This plate joins two crossed slides of a robot; x = 0 is the upper beam's centreline and y = 0 the lower beam's. Below it are six guide blocks, 84 × 48 mm, at x = −208, −80 and 130, y = ±65; above it are four, 78 mm long in y, at x = ±35, y = ±90. A belt drive at x = −142 dips through it, with 66 mm idlers 38 mm wide at 57 mm either side and a bracket and bridge up to 142 mm wide from y = −35 to 37; a second drive, a cable column, switches and stop bars also mount on it, as does a cable chain's bracket on its edge at y = 130, and at the end of travel a fixed post 26 mm thick arrives at x = 169, y = 0. It moves at 1.6 m/s in a dusty hall under a 900 N·m tipping moment about x; 200 a year.

The plate travels with every sideways move, so it is 6061 aluminium. At 434 × 260 × 16 mm it weighs under 5 kg, where steel would weigh about 12.

The upper blocks stand between two lower pairs 210 mm apart. The tipping moment puts 900 / 0.18 = 5 kN on each upper pair, which bends the plate with about 180 N·m. Even a strip 100 mm wide sees only 42 MPa at 16 mm thickness.

The outline ends just past the outermost blocks. Two overlapping windows, 186 × 44 and 150 × 79 mm, clear the sides of idlers and bracket by at least 3 mm. A notch 30 mm wide and 25 mm deep lets the post in, with about 1 mm left at the end of travel.

Some screws of the upper blocks lie over lower blocks. Their heads are sunk from below, so the lower blocks seat flat. The lower blocks' screws are sunk from above. It is milled from both sides.

The model, in CadQuery:

```python
"""Carriage plate. Its top is z = 0, and x is 20 less than in the brief: the upper beam's centreline lies at x = -20."""

import cadquery as cq

TRAVERSE_RAIL_Y = 65
BRACKET_T = 3
BLOCK_25 = (48, 36, 84, 35, 35, 6, 9)
BLOCK_20 = (44, 30, 78, 32, 36, 5, 6)
GUIDE_GAUGE = 35
TRAVERSE_GRIP = 9.5
CROSS_GRIP = 10.5
BELT_BACK = 2.2
PULLEY_D = 49.6
IDLER_D = 60
IDLER_W = 38
IDLER_RIM = 3
IDLER_X = PULLEY_D / 2 + BELT_BACK + IDLER_D / 2
MOUNT_FACE = -21
MOUNT_T = 16
MOUNT_BACK = MOUNT_FACE - MOUNT_T
BRIDGE_Z = (21, 35)
TRAVERSE_BAR_XY = (-38, 104)
CROSS_BAR_Y = 16
LIMIT_SWITCH = (12, 50)
CARRIAGE_X, CARRIAGE_W, CARRIAGE_T = (-274, 160), 260, 16
TRAVERSE_BLOCK_X, CROSS_BLOCK_Y = (-228, -100, 110), 90  # the middle pair stands just left of the crosswise blocks, which would cover its screws
TRAVERSE_DRIVE_X, MOUNT_TONGUE, MOUNT_SHOULDER = -162, (68, 29), (93, 18)
CARRIAGE_NOTCH, LEAD_HOLE = (25, 30), (48, 0, 13.5)  # depth and width for the stop post; place and diameter for the switches' leads
CROSS_DRIVE_Y = -27
LEG_X = (-40, 52)
LEG_Y = (81, 131.5)
COLUMN_X = 105
COLUMN_Y = 97
COLUMN_FOOT = (106, 66, 6)
CROSS_X = -20
CROSS_W = 100
TRAVERSE_CHAIN = (76, 87, 965, 85)
TRAVERSE_LOOP = (1130, 177)
PITCH = {5: 0.8}
CLEAR = {5: 5.5, 6: 6.6}
CBORE = {5: 9.5, 6: 11}
DOWEL = 5
LIGHT_PRESS = -0.02


def pm(v, about=0):
    return about - v, about + v


def seats(xs, ys):
    """Places at every combination of the given x and y."""
    return [(x, y) for x in xs for y in ys]


def block_seats(size, x, y):
    """The screws of a guide block whose rail runs along x."""
    return seats(pm(size[4] / 2, x), pm(size[3] / 2, y))


def panel(x, y, r):
    return (
        cq.Workplane("XY")
        .center(sum(x) / 2, sum(y) / 2)
        .rect(x[1] - x[0], y[1] - y[0])
        .extrude(-CARRIAGE_T)
        .edges("|Z")
        .fillet(r)
    )


def tapped(x, y, z, m, depth):
    """A tapped hole along -y, with the drilled hole and its point beyond."""
    core, more = round(m - PITCH[m] + 0.001, 1), 3 * PITCH[m]
    return (
        cq.Workplane("XY", origin=(x, y, z))
        .polyline([
            (0, 0),
            (m / 2, 0),
            (m / 2, -depth),
            (core / 2, -depth),
            (core / 2, -depth - more),
            (0, -depth - more - 0.3 * core),
        ])
        .close()
        .revolve(360, (0, 0, 0), (0, 1, 0))
    )


CROSS_SIDE = CROSS_X + CROSS_W / 2
ZONE_XY, LIMIT_XY = (20, 31), (70, -31)
CROSS_LIMIT = (-88, -110)
TRAVERSE_BLOCK_SEATS = [p for x, y in seats(TRAVERSE_BLOCK_X, pm(TRAVERSE_RAIL_Y)) for p in block_seats(BLOCK_25, x, y)]
# the crosswise rails run along y
CROSS_BLOCK_SEATS = [
    (x, y) for bx, by in seats(pm(GUIDE_GAUGE, CROSS_X), pm(CROSS_BLOCK_Y)) for y, x in block_seats(BLOCK_20, by, bx)
]
BAR_SCREWS = seats([CROSS_X], pm(15, CROSS_BAR_Y)) + seats(pm(15, TRAVERSE_BAR_XY[0]), [TRAVERSE_BAR_XY[1]])
BAR_DOWELS = seats([CROSS_X], pm(48, CROSS_BAR_Y)) + seats(pm(48, TRAVERSE_BAR_XY[0]), [TRAVERSE_BAR_XY[1]])
SWITCH_SEATS = [p for x, y in (ZONE_XY, LIMIT_XY) for p in seats([x - 16], pm(5.5, y))]
SHOULDER_SEATS = seats(pm(MOUNT_SHOULDER[0] - 9, TRAVERSE_DRIVE_X), [MOUNT_T / 2 - MOUNT_FACE])
LEG_SEATS = seats(pm(13, CROSS_SIDE + sum(LEG_Y) / 2 - 5), [CROSS_DRIVE_Y + x for x in LEG_X])
COLUMN_SEATS = seats(pm(COLUMN_FOOT[0] / 2 - 8, COLUMN_X), pm(20, COLUMN_Y))
CHAIN_BRACKET_X = TRAVERSE_LOOP[0] - TRAVERSE_CHAIN[2]


def drive_windows():
    """For the traverse idlers, and for their mount and bridge."""
    idlers = IDLER_X + IDLER_D / 2 + IDLER_RIM + 3
    return (
        panel(pm(idlers, TRAVERSE_DRIVE_X), pm(IDLER_W / 2 + 3), 8),
        panel(pm(MOUNT_TONGUE[0] + 7, TRAVERSE_DRIVE_X), (-BRIDGE_Z[1] - 4, 3 - MOUNT_BACK), 8),
    )


def make_carriage_plate():
    t, (x0, x1), w, (notch, gap) = CARRIAGE_T, CARRIAGE_X, CARRIAGE_W / 2, CARRIAGE_NOTCH

    def notch_corners(x):
        return cq.selectors.BoxSelector((x - 1, -gap / 2 - 1, 1 - t), (x + 1, gap / 2 + 1, -1))

    half = [(x0, w), (x1, w), (x1, gap / 2), (x1 - notch, gap / 2)]
    plate = (
        cq.Workplane("XY")
        .polyline(half + [(x, -y) for x, y in half[::-1]])
        .close()
        .extrude(-t)
        .edges("|Z and (<Y or >Y)")
        .fillet(6)
        .edges(notch_corners(x1))
        .fillet(2)
        .edges(notch_corners(x1 - notch))
        .fillet(8)
    )
    for opening in drive_windows():
        plate = plate.cut(opening)

    top = cq.Workplane("XY")
    underside = cq.Workplane(cq.Plane(origin=(0, 0, -t), xDir=(1, 0, 0), normal=(0, 0, -1)))
    plate = (
        plate.copyWorkplane(top)
        .pushPoints(TRAVERSE_BLOCK_SEATS)
        .cboreHole(CLEAR[6], CBORE[6], t - TRAVERSE_GRIP)
        .copyWorkplane(underside)
        .pushPoints([(x, -y) for x, y in CROSS_BLOCK_SEATS])
        .cboreHole(CLEAR[5], CBORE[5], t - CROSS_GRIP)
    )

    for places, d in (
        ([LEAD_HOLE[:2]], LEAD_HOLE[2]),
        (SHOULDER_SEATS, 8),
        (LEG_SEATS, 6),
        (COLUMN_SEATS, 6),
        (SWITCH_SEATS, 3),
        ([CROSS_LIMIT], LIMIT_SWITCH[0]),
        (BAR_SCREWS, 8),
        (BAR_DOWELS, DOWEL + LIGHT_PRESS),
    ):
        plate = plate.copyWorkplane(top).pushPoints(places).hole(d)

    for x in (-52, -24):
        plate = plate.cut(tapped(CHAIN_BRACKET_X + x, w, -t / 2 - 2, 5, 11))
    return plate


result = make_carriage_plate()
```
